Stray flux from cables carrying 125 A, and 6 kA for 40 ms, must be kept from a ring-shaped sensing coil. Two of these parts, one from each side, enclose the coil. Radii are from its axis, heights from its mid-plane.

- **Coil in its film cover:** radii 38.5 to 48.5 mm, height 8.85 mm each way. A 1 mm foam ring on each end must be squeezed by about a third.
- **Terminal lug:** leaves the coil outward on one side of the mid-plane only, 7 mm wide, at heights 4 to 6.4 mm. The film is cut away there 8 mm wide, up to height 7.2 mm. Wire ends in this opening must not touch the part.
- **Electrical:** the closed pair must not form a shorted turn round the coil's section. The two must be in electrical contact at the outside.
- **Room:** radii 35 to 49.2 mm, height 10.2 mm.
- **Mass:** at most 55 g each.
- **Quantity:** 40,000 a year, at low cost; closed switchboard.

A magnetic shell is wanted that closes round the coil for flux but not for current. Plain DC01 steel carries flux, draws well and costs far less than a nickel alloy; zinc protects it from rust.

Each piece is a ring-shaped channel of 0.5 mm sheet. It weighs about 28 x 0.5 x 273 mm³ x 7.85 g/cm³ = 30 g. Sheet of 1 mm would give 60 g, over the limit.

- **Outer wall:** stops 0.1 mm short of the mid-plane, which leaves a 0.2 mm seam; conductive foil tape bridges it.
- **Bore:** stops 0.5 mm short, so the pair stays 1 mm apart and the turn is open. A lip 1.2 mm wide is left there where the middle is punched out.
- **End:** its inside is at 9.5 mm, which squeezes the foam to 0.65 mm.
- **Notch:** 8.4 mm wide and up to 7.4 mm high, so the steel stays 0.2 mm behind the film's edge. Every piece has it, so one tool serves both sides of the coil.

The channel is drawn from a round blank; its middle and the notch are punched out afterwards.

The model, in CadQuery:

```python
"""Shield half."""

import cadquery as cq

PLAY = 0.2
CORE_R = 43.5
CORE_BUILD = 4
CORE_PLAY = 0.5
TROUGH_WALL = 1.5
TROUGH_H = 16
LID_T = 1.6
WINDING_T = 0.55
WINDING_PLAY = 0.15
FILM_T = 0.3
SHIELD_T = 0.5
SHIELD_GAP = 1
SHIELD_LIP = 1.2
COIL_PAD_GAP = 0.65
TROUGH_W = CORE_BUILD + 2 * (CORE_PLAY + TROUGH_WALL)
WINDING_W, WINDING_H = TROUGH_W + 2 * WINDING_T, TROUGH_H + 2 * WINDING_T
CUP_W, CUP_H = WINDING_W + 2 * (FILM_T + WINDING_PLAY), WINDING_H + 2 * FILM_T
SHIELD_W, SHIELD_H = CUP_W + 2 * SHIELD_T + PLAY, CUP_H + 2 * (SHIELD_T + COIL_PAD_GAP)
TROUGH_R = 0.8
SHIELD_R = 2.6
LIP_R = 1
TROUGH_RIM = TROUGH_H / 2 - LID_T
LUG_R = 54.5
NOTCH_W = 8
NOTCH_Z = TROUGH_RIM + 0.8  # the wire ends pass over the lug


def lug_notch(bottom, more=0):
    x0 = CORE_R + TROUGH_W / 2 - TROUGH_R
    return (
        cq.Workplane("XY", origin=(x0, 0, bottom))
        .box(LUG_R - x0, NOTCH_W + 2 * more, NOTCH_Z + more - bottom, centered=(False, True, False))
    )


# outer faces of the sheet, and the centres of its bends
inner, outer, top, rim = CORE_R - SHIELD_W / 2, CORE_R + SHIELD_W / 2, SHIELD_H / 2, SHIELD_GAP / 2
lip_x, lip_z = inner - LIP_R, rim + SHIELD_T + LIP_R
corner_x0, corner_x1, corner_z = inner + SHIELD_R, outer - SHIELD_R, top - SHIELD_R

shield = (
    cq.Workplane("XZ")
    .moveTo(inner - SHIELD_LIP, rim)
    .lineTo(lip_x, rim)
    .tangentArcPoint((inner + SHIELD_T, lip_z), relative=False)
    .lineTo(inner + SHIELD_T, corner_z)
    .tangentArcPoint((corner_x0, top - SHIELD_T), relative=False)
    .lineTo(corner_x1, top - SHIELD_T)
    .tangentArcPoint((outer - SHIELD_T, corner_z), relative=False)
    .lineTo(outer - SHIELD_T, PLAY / 2)
    .lineTo(outer, PLAY / 2)
    .lineTo(outer, corner_z)
    .tangentArcPoint((corner_x1, top), relative=False)
    .lineTo(corner_x0, top)
    .tangentArcPoint((inner, corner_z), relative=False)
    .lineTo(inner, lip_z)
    .tangentArcPoint((lip_x, rim + SHIELD_T), relative=False)
    .lineTo(inner - SHIELD_LIP, rim + SHIELD_T)
    .close()
    .revolve(360, (0, 0, 0), (0, 1, 0))
    .cut(lug_notch(0, PLAY))  # the cup's film stands in front of the punched edge
)

result = shield
```
